Please design the seal between a motor's rear shield and its encoder cover, for IP65 against coolant and oil splash.

Both faces are flat. Four round metal pads, 8 across, stand on the shield at radius 52 on the diagonals and stop the cover with a gap of 1.6; an M4 screw pulls at each. The cover's opening is a round of 78.4 with a slot on top, 11.5 either side of the middle. The shield's spigot, 78 across, stands inside it. A rubber collar, 10 across and 1.2 thick, lies in the joint 46 above the axis and must stay inside the sealed room.

The cover's foot reaches radius 45.5, has ears of radius 6.4 round the screws, and on top extends 20 either side and 54.5 up. It must be plain which way round the seal goes, and it must stay put while the cover is fitted. 20,000 a year.

A flat gasket of nitrile sheet suits flat faces and oil, and a steel-rule die cuts it in one stroke. Sheet of 2 mm in a gap of 1.6 is squeezed by 20%, and the metal pads keep it there however hard the screws are tightened.

The sealing band is 3 wide and follows the opening: inner radius 39.2, just clear of the spigot, and 11.5 either side in the slot. On top its inner edge rises to 51.5, half a millimetre over the rubber collar, and its outer edge ends level with the foot at 54.5.

A bare ring could turn or slip while the cover is offered up. So four eyes, 12.4 across with 8.2 holes, drop over the pads and hold it. They fit under the ears of the foot. The slot on top shows which way round it goes.

CAD program (CadQuery, mm):

```python
"""Cover gasket."""

import math
import cadquery as cq

COVER_SPIGOT = (72.5, 78, 4)  # bore, outside, height
COVER_SCREW_R = 52
PASSAGE = (8, 46)  # the shield's hole under the rubber collar: diameter and height above the axis
PASSAGE_COLLAR = (10, 1.2)
FRAME_GASKET = (2, 1.6)
COVER_GASKET_W = 3
COVER_PAD = 8
COVER_GASKET_EYE = (COVER_PAD + 0.2, 12.4)  # round each pad, so that the gasket cannot turn
COVER_FLANGE = (45.5, 5)  # radius and thickness
TUNNEL_HALF = (10.5, 17.5)  # inside and outside


def keyhole(radius, half, top, corner):
    """The shape of the cover's opening: a round with a slot on top."""
    slot = cq.Workplane("XY").rect(2 * half, top, centered=(True, False)).extrude(FRAME_GASKET[0])
    return (
        cq.Workplane("XY")
        .circle(radius)
        .extrude(FRAME_GASKET[0])
        .rotate((0, 0, 0), (0, 0, 1), 90)
        .union(slot)
        .edges("|Z")
        .filter(lambda e: abs(abs(e.Center().x) - half) < 0.01)
        .fillet(corner)
    )


def cover_mouth(margin, top):
    return keyhole(COVER_SPIGOT[1] / 2 + 0.2 + margin, TUNNEL_HALF[0] + 1 + margin, top + margin, 3)


def beside_eye(edge):
    """Whether the edge is a corner between an eye and the ring."""
    c = edge.Center()
    return abs(abs(c.x) - abs(c.y)) < COVER_GASKET_EYE[1] and math.hypot(c.x, c.y) < COVER_FLANGE[0]


top = PASSAGE[1] + PASSAGE_COLLAR[0] / 2 + 0.5

gasket = cover_mouth(COVER_GASKET_W, top)
for angle in (45, 135):
    gasket = gasket.union(
        cq.Workplane("XY")
        .slot2D(2 * COVER_SCREW_R + COVER_GASKET_EYE[1], COVER_GASKET_EYE[1], angle)
        .extrude(FRAME_GASKET[0])
    )
gasket = gasket.edges("|Z").filter(beside_eye).fillet(3)

holes = (
    cq.Workplane("XY")
    .polarArray(COVER_SCREW_R, 45, 360, 4)
    .circle(COVER_GASKET_EYE[0] / 2)
    .extrude(FRAME_GASKET[0])
)
gasket = gasket.cut(cover_mouth(0, top)).cut(holes)

result = gasket
```
